The cutter motor of a robotic mower rises and falls in a round well in the floor. This part keeps water and grass out of the gap while the motor's cup moves.

Datum: the cutter's axis, and the underside of the fixed guide at z = 0, with the cup at its highest.
- Upper joint: between the guide and a tub face at z = -1.5. The guide has a ring groove 3.2 mm wide and 1.2 mm deep on an 81 mm radius.
- Lower joint: between the cup's underside at z = -27 and a plate at z = -28.5, free from 38.6 to 48.4 mm radius.
- The lower joint moves down 40 mm.
- Room between them: from 53.4 to 74.8 mm radius.
- Pull on the cup at its lowest: under 10 N, since the user lifts and lowers the cup by hand.
- Hose jets, grass sap, ozone, 0 to 45 °C.
- Needed: 30,000 a year.

The seal has to grow from 27 to 67 mm within a ring about 21 mm wide, and pull gently. Folded EPDM suits that, and it stands ozone and water.

Four folds, 15 mm deep, give 122 mm of wall. At full stretch they stand about 64 mm high, so they are only half open and mostly bend instead of stretching. The wall is 0.9 mm thick. I estimate a pull of 5 N, to be tested. The folds run from 54.2 to 73.8 mm radius and clear both neighbours by about 1 mm.

Squeezing whole flanges would take a lot of clamping force, so each 1.2 mm flange has a bead 2 mm wide. The lower bead is 2 mm high and is squeezed to 1.5. The upper is 3.5 mm high and is squeezed to 2.7 in the groove, which also keeps it from being pulled inward.

It is moulded round a core. To strip off, the inner folds stretch by 28%, which this rubber allows.

CAD program (CadQuery, mm):

```python
"""Bellows, drawn with the cup at its highest. Here z = 0 is the ground, and the guide's underside is at z = 105.5."""

import cadquery as cq

CUP_Z = 78.5
GUIDE_Z = 105.5

BELLOWS_R, BELLOWS_ZS, FOLDS, FOLD_DEPTH, FOLD_TIP = 56.5, (CUP_Z - 0.75, GUIDE_Z - 0.75), 4, 15, 2.3
LOW_BEAD, TOP_BEAD, BELLOWS_WEB = (39, 41, CUP_Z - 1.75, CUP_Z + 0.25), (80, 82, GUIDE_Z - 1.75, GUIDE_Z + 1.75), 1.2


def folds(offset):
    low, high = BELLOWS_ZS
    return [(BELLOWS_R + offset + FOLD_DEPTH * (k % 2), low + 1.5 + (high - low - 3.5) * k / FOLDS / 2) for k in range(2 * FOLDS + 1)]


def bellows_inside():
    low, high = (z + BELLOWS_WEB / 2 for z in BELLOWS_ZS)
    (top_in, top_out, _, top_crest), (low_in, low_out, low_foot, low_crest) = TOP_BEAD, LOW_BEAD
    return [(top_out, top_crest), (top_in, top_crest), (top_in, high), (BELLOWS_R - 2, high), *folds(-FOLD_TIP)[::-1],
            (BELLOWS_R - 3.3, low), (low_out, low), (low_out, low_crest), (low_in, low_crest), (low_in, low_foot)]


low, high = (z - BELLOWS_WEB / 2 for z in BELLOWS_ZS)
(top_in, top_out, top_foot, _), (_, low_out, low_foot, _) = TOP_BEAD, LOW_BEAD
bellows = (
    cq.Workplane("XZ")
    .polyline([(low_out, low_foot), (low_out, low), (BELLOWS_R + 0.7, low), *folds(FOLD_TIP),
               (BELLOWS_R + 4.5, high), (top_in, high), (top_in, top_foot), (top_out, top_foot), *bellows_inside()])
    .close()
    .revolve(360, (0, 0, 0), (0, 1, 0))
)

result = bellows
```
